- Stops a 22 kg battery drawer part way out of its bay until a thumb releases it. Going in, it must give way by itself.
- Datum: centre of the thumb pad, on the underside of the 1 mm steel cover it hangs from; y toward the handle, z up.
- Cover openings: a 26 mm hole at the datum for the thumb; a window 20 x 32 (y) at y -33 for whatever engages the bay.
- Fixing points at y -93 and y +31: dimples sunk 2 mm, 14 mm across the flat, walls at 45°, for 4 mm rivets of 4 mm grip with 0.8 mm washers.
- The bay's edge passes at z +3 and must hold a 150 N pull, at worst on one catch.
- Release with at most 30 N.
- Free room: 28 mm toward the drawer's middle; on the other side soft foam pads begin at 27 mm. Battery blocks at z -9.75, at worst 1 mm higher.
- 0 to 40 °C, flame-retardant; 8,000 a year.

Tooth, spring and pad can be one piece if the material bends without creeping much, so this is a moulding in glass-filled flame-retardant nylon. A frame 54 x 150 mm is riveted at both dimples, with conical seats that fit them.

The arm inside the frame is 42 mm wide, 3 mm thick and 73 mm long to the pad. The tooth rises to z 4.7 and overlaps the bay's edge by 1.7 mm. Sinking it below the cover's top face moves the pad about 5.7 mm. With a modulus of 6,000 MPa that takes about 25 N, at a root strain of 1.5 x 3 x 5.7 / 73² = 0.5%. That modulus is for nylon that has taken up moisture, at room temperature. Dry or near 0 °C it is about 10,000 MPa, and the full travel takes about 42 N. But the tooth clears the bay's edge once it has sunk 1.7 mm, with the pad 2.6 mm down and about 19 N on it, so release stays within 30 N.

The tooth's ramp climbs 4 mm over 28.6 mm, so the bay's edge presses it down on the way in. On the way out its square face pushes the arm back toward its root and the rivet behind that.

The pad thins to about 1 mm at its tip; at full thickness it would hit the block. The tooth is cored from below to keep its walls even.

The model, in OpenSCAD:

```openscad
// Catch. Frame with a spring arm that carries tooth and pad; origin in the pad's middle, on the cover's underside.

$fn = 96;

T = 1;
PAD_Y = 204;
WINDOW_W = 20;
WINDOW_L = 32;
WINDOW_Y = 171;
DIMPLE_YS = [111, 235];
DIMPLE_D = 14;
DIMPLE_H = 2;
RIVET_GRIP = 4;
MOULDED_RIVET_HOLE = 4.5;
WASHER_T = 0.8;
CATCH_T = 3;
TOOTH_H = 4.7;  // 1.7 above the bay's edge, which passes at z 3
TOOTH_PLAY = 0.7;
CATCH_W = 54;
CATCH_END = 13;
ARM_W = 42;
ARM_L = 73;
ARM_END = 14;
ARM_SLOT = 2;
TAPER_L = 31;  // the pad thins toward its tip, for travel above the block
TIP_T = 1;

seats = [for (y = DIMPLE_YS) [0, y - PAD_Y]];
tooth_w = WINDOW_W - 2 * TOOTH_PLAY;
tooth_l = WINDOW_L - 2 * TOOTH_PLAY;
tooth_y = WINDOW_Y - PAD_Y;
foot = T - 0.3;  // the ramp starts under the cover's face
ramp_angle = atan2(TOOTH_H - foot, tooth_l - 2);
draft = 1;
root_r = 0.5;  // fillet around the tooth's root
eps = 0.01;

// Wedge that is taken from under the pad.
module pad_relief() {
    tip = ARM_END + ARM_SLOT / 2;
    rotate([90, 0, 90])
        linear_extrude(ARM_W + ARM_SLOT, center = true)
            polygon([
                [tip - TAPER_L, -CATCH_T],
                [tip - TAPER_L, -CATCH_T - eps],
                [tip, -CATCH_T - eps],
                [tip, -TIP_T]
            ]);
}

// Everything below the ramp, lowered square to it by drop.
module under_ramp(drop = 0) {
    translate([0, tooth_y - tooth_l / 2, foot])
        rotate([ramp_angle, 0, 0])
            translate([-50, -50, -100 - drop])
                cube(100);
}

module hollow() {
    r = 1;
    intersection() {
        hull()
            for (x = [-1, 1], y = [-1, 1])
                translate([
                    x * ((tooth_w - 5) / 2 - r),
                    tooth_y + y * ((tooth_l - 5) / 2 - r),
                    -CATCH_T - eps
                ])
                    cylinder(
                        h = TOOTH_H + eps,
                        r1 = r + eps * tan(draft),
                        r2 = r - TOOTH_H * tan(draft)
                    );
        under_ramp(CATCH_T);
    }
}

// Drafted section of the tooth with its root fillets, w wide at the foot.
module tooth_section(w) {
    steps = 16;
    x = w / 2 + root_r * (1 - sin(draft)) / cos(draft);
    side = concat(
        [[x, -1]],
        [for (i = [0 : steps])
            let (a = 270 - (90 - draft) * i / steps)
            [x + root_r * cos(a), root_r + root_r * sin(a)]],
        [[w / 2 - TOOTH_H * tan(draft), TOOTH_H]]
    );
    polygon(concat(
        side,
        [for (i = [len(side) - 1 : -1 : 0]) [-side[i][0], side[i][1]]]
    ));
}

module tooth() {
    intersection() {
        translate([0, tooth_y, 0])
            rotate([90, 0, 0])
                linear_extrude(2 * tooth_l, center = true)
                    tooth_section(tooth_w);
        translate([0, tooth_y, 0])
            rotate([90, 0, 90])
                linear_extrude(2 * tooth_w, center = true)
                    tooth_section(tooth_l);
        under_ramp();
    }
}

module frame() {
    corner_r = 10;
    difference() {
        union() {
            difference() {
                translate([0, (DIMPLE_YS[0] + DIMPLE_YS[1]) / 2 - PAD_Y])
                    offset(r = corner_r)
                        square([
                            CATCH_W - 2 * corner_r,
                            DIMPLE_YS[1] - DIMPLE_YS[0] + 2 * CATCH_END - 2 * corner_r
                        ], center = true);
                translate([-ARM_W / 2 - ARM_SLOT, -ARM_L])
                    square([ARM_W + 2 * ARM_SLOT, ARM_L + ARM_END + ARM_SLOT]);
            }
            translate([-ARM_W / 2, -ARM_L - eps])
                square([ARM_W, ARM_L + eps]);
            hull()
                for (x = [-1, 1])
                    translate([x * (ARM_W / 2 - ARM_END), 0])
                        circle(ARM_END);
        }
        for (x = [-1, 1])
            translate([x * (ARM_W + ARM_SLOT) / 2, -ARM_L])
                circle(ARM_SLOT / 2);
    }
}

difference() {
    union() {
        translate([0, 0, -CATCH_T])
            linear_extrude(CATCH_T)
                frame();
        tooth();
        // grip rings
        for (radius = [2, 5, 8, 11])
            rotate_extrude()
                translate([radius, 0])
                    circle(0.6);
        // seats under the dimples
        for (p = seats)
            translate([p[0], p[1], -DIMPLE_H - (RIVET_GRIP - T - WASHER_T)])
                cylinder(
                    h = DIMPLE_H,
                    r1 = DIMPLE_D / 2 + 1.5,
                    r2 = DIMPLE_D / 2 + 1.5 + DIMPLE_H
                );
    }
    hollow();
    pad_relief();
    for (p = seats)
        translate([p[0], p[1], 0]) {
            translate([0, 0, -DIMPLE_H])
                cylinder(
                    h = DIMPLE_H + eps,
                    r1 = DIMPLE_D / 2 + 0.7,
                    r2 = DIMPLE_D / 2 + 0.7 + DIMPLE_H + eps
                );
            translate([0, 0, -CATCH_T - DIMPLE_H])
                cylinder(h = CATCH_T + DIMPLE_H + 1, d = MOULDED_RIVET_HOLE);
        }
}
```
